- Base of a dosing pump. A machine has two pumps, mirror images of each other.
- Datum: the plate's top, below the valve's middle; x toward the outlets, y toward the other pump.
- Below: bearers 15 wide at y -94 and 204, M6 threads at x -385 and -150; a front panel, M5 thread at (64, 55).
- On top: valve, M8 screws from above at (±28, ±81); its actuator's block, M8 from below at (±50, 175); barrel holder, M6 from below at (-120.5, ±60); motor bracket, M6 from below at (-246, ±50) and (-290, ±20).
- Cables pass at (-340, 170) through a 45 mm bush.
- Load: 4300 N peak between bracket and valve, 65 mm above the top; about 60 kg (estimate) on the valve.
- Room inside a sheet skirt: x from -429.5, y -101.5 to 211.5, rear corners R23.5; open in front, to x 69.
- 80 a year.

The plate ties motor bracket and valve together while the drive pushes them apart, and it gives valve, barrel holder, bracket and actuator block one flat face.

It is milled from 10 mm 6061-T6 plate, held on a vacuum table, then painted.

- **Every hole goes straight through, without counterbores:** turned over, the plate fits the mirror-image pump. One piece makes all 80.
- **Thickness 10 mm:** the peak thrust acts 70 mm above the plate's middle. The bracket brings it in over its own width of 156 mm, less two 6.6 mm holes: 4300 × 70 / (143 × 10² / 6) = 126 N/mm², about half the alloy's yield strength.
- **M8 threads for the valve:** its screws come out from above for washing, so the plate itself must hold the thread. All other screws pass through plain holes.
- **Outline 498 × 312, rear corners R23:** it fills the skirt with 0.5 mm to spare and steadies the thin sheet.
- **45 mm hole** for the cable bush.

CAD program (OpenSCAD, mm):

```openscad
// Pump plate. All holes go through, so that it is turned over for the second pump.
// Here z = 0 is the middle of its thickness, 5 below the brief's datum.

$fn = 96;
eps = 0.01;

CLEARANCE = [[3, 3.4], [4, 4.5], [5, 5.5], [6, 6.6], [8, 9], [10, 11], [12, 13.5]];
SHEET = 1.5;

function grid(xs, ys) = [for (x = xs, y = ys) [x, y]];
function pair(size) = [-size / 2, size / 2];

BUSH_D = 45;
BASE_X = [-431, 69];
BASE_W = 316;
BASE_Y = 55;
BASE_R = 25;
PUMP_PLATE_T = 10;
SKIRT_PLAY = 0.5;
BEARER_T = 15;
BEARERS_Y = pair(BASE_W - 2 * SHEET - BEARER_T);
BEARER_PLATE_SCREWS = [-385, -150];
FACE_SCREW = [BASE_X[1] - PUMP_PLATE_T / 2, BASE_Y];
VALVE_SCREWS = grid(pair(56), pair(162));
ACTUATOR_Y = 150;
ACTUATOR_SCREWS = grid(pair(100), [25]);
HOLDER_X = -113;
HOLDER_T = 15;
HOLDER_FEET = grid([HOLDER_X - HOLDER_T / 2], pair(120));
BRACKET_X = -236;
BRACKET_WALL = 20;
SERVO_X = -312;
BRACKET_FEET = concat(
    grid([BRACKET_X - BRACKET_WALL / 2], pair(100)),
    grid([SERVO_X + 22], pair(40))
);
PUMP_CABLE_HOLE = [[-340, 170]];

module holes(d, points) {
    for (p = points)
        translate([p[0], p[1], -PUMP_PLATE_T / 2 - eps])
            cylinder(d = d, h = PUMP_PLATE_T + 2 * eps);
}

// The plan of a pump: square in front, rounded behind.
module base_outline(inset, front, y = 0) {
    back = BASE_X[0] + inset;
    half = BASE_W / 2 - inset;
    r = BASE_R - inset;
    hull() {
        for (side = [-1, 1])
            translate([back + r, y + side * (half - r)])
                circle(r);
        translate([back + r, y - half])
            square([front - back - r, 2 * half]);
    }
}

difference() {
    linear_extrude(PUMP_PLATE_T, center = true)
        base_outline(SHEET + SKIRT_PLAY, BASE_X[1], BASE_Y);

    holes(lookup(6, CLEARANCE), concat(
        grid(BEARER_PLATE_SCREWS, [for (y = BEARERS_Y) BASE_Y + y]),
        HOLDER_FEET,
        BRACKET_FEET
    ));
    holes(lookup(5, CLEARANCE), [FACE_SCREW]);
    translate([0, ACTUATOR_Y, 0])
        holes(lookup(8, CLEARANCE), ACTUATOR_SCREWS);
    holes(8, VALVE_SCREWS);
    holes(BUSH_D, PUMP_CABLE_HOLE);
}
```
